Inside a furnace lid sits a fibre liner weighing about 1 N, and something has to keep it there while the lid swings through 110°. With heights from the ceramic seat on which the closed lid rests, the lid's shell is 122 mm across with a 2 mm wall and ends at 4 mm; the liner is 117.4 mm across, with a shoulder at 1.8 mm and a lip of 108 mm that must reach the seat alone. At the rear the hinge's arms pass from 14 mm upwards. The shell has three 2.3 mm pilot holes at 8.5 mm, one at the middle of the rear and one 75° round to either side. The part sits close to the hot mouth, should come off when a liner is replaced, and is made 3,000 times a year.

The liner needs a ledge all round and the shell needs a neat edge. A shallow drawn ring with an inward floor gives both. It is blanked, drawn and pierced from 0.8 mm DC01, then stove painted.

- The skirt's bore is 122.6 mm, 0.3 mm a side over the shell.
- The floor has a 110 mm opening, which passes the lip with 1 mm a side and leaves a ledge of 3.7 mm under the liner. Its underside stays 1 mm above the ceramic, so only soft fibre touches the seat.
- The skirt is 12 mm high and ends at 13 mm, 1 mm below the hinge's arms. It overlaps the shell by 9 mm.
- Three 3.2 mm holes for 2.9 mm tapping screws are spread over the rear half. The rear screw sits 46 mm behind the line through the other two, so the screws also keep the front from drooping: the 0.15 mm of play round each lets it sink 0.7 mm at most, less than the 1 mm above the ceramic. The overlap alone would let it sink about 4 mm.
- The inside corner radius is 1.6 mm, twice the thickness, for a clean draw.

CAD program (OpenSCAD, mm):

```openscad
// Lid rim, drawn upside down: z = 0 is the underside of its floor, 1 mm above
// the ceramic seat; the skirt runs up the lid towards -z, and the rear is at -y.

$fn = 96;
ROUND_FN = 240;  // facets of the large rounds
ARC_FN = 48;     // facets of the small corner arcs
eps = 0.01;

FIT = 0.3;
LID_D = 122;
BAND_H = 12;
BAND_T = 0.8;
BAND_R = 1.6;
BAND_D = LID_D + 2 * (FIT + BAND_T);
BAND_HOLE = 110;
BAND_UP = 1;
BAND_SCREWS = [15, 90, 165];
BAND_SCREW_UP = 8.5;
BAND_CLEAR = 3.2;

// A place on a round wall, its z pointing outward.
module radial(angle, r, z) {
    rotate([0, 0, angle]) translate([r, 0, z]) rotate([0, 90, 0]) children();
}

// Half the section of a round plug, its top on y = 0 and its top corner rounded.
module half_section(d, h, r) {
    hull() {
        translate([0, -h]) square([d / 2, h - r]);
        translate([0, -r]) square([d / 2 - r, r]);
        translate([d / 2 - r, -r]) circle(r, $fn = ARC_FN);
    }
}

// A drawn cup, mouth down, with its outer face on z = 0.
module cup(d, h, t, r) {
    rotate_extrude($fn = ROUND_FN)
        difference() {
            half_section(d, h, r + t);
            translate([-eps, -t]) square([2 * eps, eps]);
            translate([0, -t]) half_section(d - 2 * t, h - t + eps, r);
        }
}

difference() {
    cup(BAND_D, BAND_H, BAND_T, BAND_R);
    translate([0, 0, -BAND_H / 2])
        cylinder(h = BAND_H, d = BAND_HOLE, $fn = ROUND_FN);
    for (a = BAND_SCREWS)
        radial(-a, BAND_D / 2, BAND_UP - BAND_SCREW_UP)
            translate([0, 0, -2 * BAND_T])
                cylinder(h = 2 * BAND_T + eps, d = BAND_CLEAR);
}
```
